In a pair of locking pliers, this lever turns the thrust of a toggle into grip. Datum: main pivot, x rearward, z up, tool locked.

- Main pivot (0, 0): 7.9 mm rivet between walls 8.7 mm apart, 8.2 kN, at most 0.1 mm of play on the rivet and sideways.
- Heel pivot (-3, -38): 6.9 mm rivet in a fork 5.16 mm wide inside. The toggle pushes forward here with 6.7 kN.
- Return spring: a hook of 1 mm wire at (6, -20).
- Gripping plate: C45, 6.2 mm thick and 32 mm deep, joined for good. Its back runs from (-31.7, -17.8) at the rear to (-62.1, -27.9) at the front, and its rear edge must be located.
- Work load: 4.45 kN at the middle of the plate's depth, pushing the jaw open.

The tool is used outdoors in the wet. 8,000 are needed a year.

Two pivots, a spring hook and a plate at odd angles, with 230 N·m passing round the main pivot, call for a tough solid piece. It is drop forged in 42CrMo4. The forging lies flat and parts on its mid-plane, with 7° of draft and 2 mm edges on the nose.

Only what fits or slides is machined. The flanks are milled from 10.6 to 8.6 mm, which leaves 0.05 mm on each side between the walls. The lower arm is thinned to 4.8 mm for the fork. There the heel rivet bears with 6,700 / (6.9 × 4.8) = 202 MPa.

The holes are 8.0 mm at the main pivot and 7.0 mm at the heel, each 0.1 mm over its rivet, with a 4 mm hole in a small ear for the spring.

The plate's seat is milled and ends in a shoulder that locates the rear edge for welding. The nose thins to about 5 mm at the front. The welded jaw is hardened and nickel plated.

The model, in CadQuery:

```python
"""Moving jaw."""

import math
import cadquery as cq

MAIN = (0, 0)
HEEL = (-3, -38)
PLATE_DEPTH = 32
PLATE_T = 6.2
PLATE_TILT = 20
PLATE_GAP = 0.1
PLATE_RELIEF = 1.5
BITE = cq.Location((-34, 0, -11), (0, 1, 0), -PLATE_TILT)

# The plane on which the lower jaw meets its plate, facing the jaw.
SEAT = cq.Plane(
    BITE
    * cq.Location((-PLATE_DEPTH, 0, -PLATE_GAP), (0, 1, 0), PLATE_RELIEF)
    * cq.Location((PLATE_DEPTH, 0, 0), (1, 0, 0), 180)
    * cq.Location((0, 0, PLATE_T))
)


def on_seat(x, height):
    place = SEAT.toWorldCoords((x, 0, height))
    return place.x, place.z


HEAD_W = 12.5
FIXED_T = 1.9
EYE_R = 7.5
DRAFT, JAW_EDGE_R, NOSE_X, NOSE_R, NOSE_W = 7, 2, -28.5, 3, 5
JAW_PLAY, FLANK_STOCK, SEAT_STOCK, EAR, EAR_R, EAR_HOLE = 0.05, 1, 2.4, (6, -20), 4.5, 4
FLANK_X, LUG_T, LUG_X, LUG_Z, LUG_CORNER_R = -26, 4.8, -13, -14, 9
JAW_T = HEAD_W - 2 * (FIXED_T + JAW_PLAY)
RAW_JAW_T, PAD = JAW_T + 2 * FLANK_STOCK, NOSE_R - SEAT_STOCK
MOVING_JAW = [(*on_seat(NOSE_X, PAD), NOSE_R), (-44, -9, 25), (-22, -43, -11), (*HEEL, EYE_R), (7, -28, -3), (*EAR, EAR_R),
              (9, -11, -4), (*MAIN, EYE_R), (-18, -5, -9), (*on_seat(3, PAD), NOSE_R)]
MAIN_D = 8
PIVOT_D = 7


def outline(arcs):
    """A closed profile from arcs (centre x, centre z, radius) and the tangents between them."""
    tangents = []
    for (ax, az, ra), (bx, bz, rb) in zip(arcs, arcs[1:] + arcs[:1]):
        run = math.hypot(bx - ax, bz - az)
        out = math.atan2(bz - az, bx - ax) - math.pi / 2 - math.asin((rb - ra) / run)
        c, s = math.cos(out), math.sin(out)
        tangents.append(((ax + ra * c, az + ra * s), (bx + rb * c, bz + rb * s)))
    profile = cq.Workplane("XZ").moveTo(*tangents[0][0])
    for (_, end), (start, _) in zip(tangents, tangents[1:] + tangents[:1]):
        profile = profile.lineTo(*end).tangentArcPoint(start, relative=False)
    return profile.close()


def forging(side):
    """A jaw as it leaves the dies, which part at y = 0."""
    # The nose narrows from the full width at the shoulder to NOSE_W at the plate's front edge.
    reach, narrowing = 2 * PLATE_DEPTH, RAW_JAW_T - NOSE_W
    beside_nose = (
        cq.Workplane(SEAT)
        .polyline([
            (-reach, RAW_JAW_T / 2 - narrowing),
            (reach, RAW_JAW_T / 2 + narrowing),
            (-reach, RAW_JAW_T / 2 + narrowing),
        ])
        .close()
        .extrude(reach, both=True)
    )
    return (
        outline(side)
        .extrude(RAW_JAW_T / 2, taper=DRAFT)
        .cut(beside_nose)
        # round the nose and the cheek, but not the seam between them
        .faces().filter(lambda face: face.normalAt().y < -0.9)
        .edges().filter(lambda edge: abs(SEAT.toLocalCoords(edge.Center()).x) > 0.01)
        .fillet(JAW_EDGE_R)
        .mirror("XZ", union=True)
    )


def seat_cut():
    """The seat ends in a shoulder that locates the plate's rear edge."""
    length = PLATE_DEPTH + 5
    return cq.Workplane(SEAT).center(-length / 2, 0).rect(length, 2 * RAW_JAW_T).extrude(-PLATE_T)


jaw = forging(MOVING_JAW).cut(seat_cut())

for way in (1, -1):
    flank = (
        cq.Workplane("XZ", origin=(0, -way * JAW_T / 2, 0))
        .center(FLANK_X + 25, 0)
        .rect(50, 100)
        .extrude(way * RAW_JAW_T)
    )
    lug = (
        cq.Workplane("XZ", origin=(0, -way * LUG_T / 2, 0))
        .center(LUG_X + 25, LUG_Z - 25)
        .rect(50, 50)
        .extrude(way * RAW_JAW_T)
        .edges("|Y")
        .fillet(LUG_CORNER_R)
    )
    jaw = jaw.cut(flank).cut(lug)

for place, d in ((MAIN, MAIN_D), (HEEL, PIVOT_D), (EAR, EAR_HOLE)):
    jaw = jaw.cut(cq.Workplane("XZ").moveTo(*place).circle(d / 2).extrude(RAW_JAW_T, both=True))

result = jaw
```
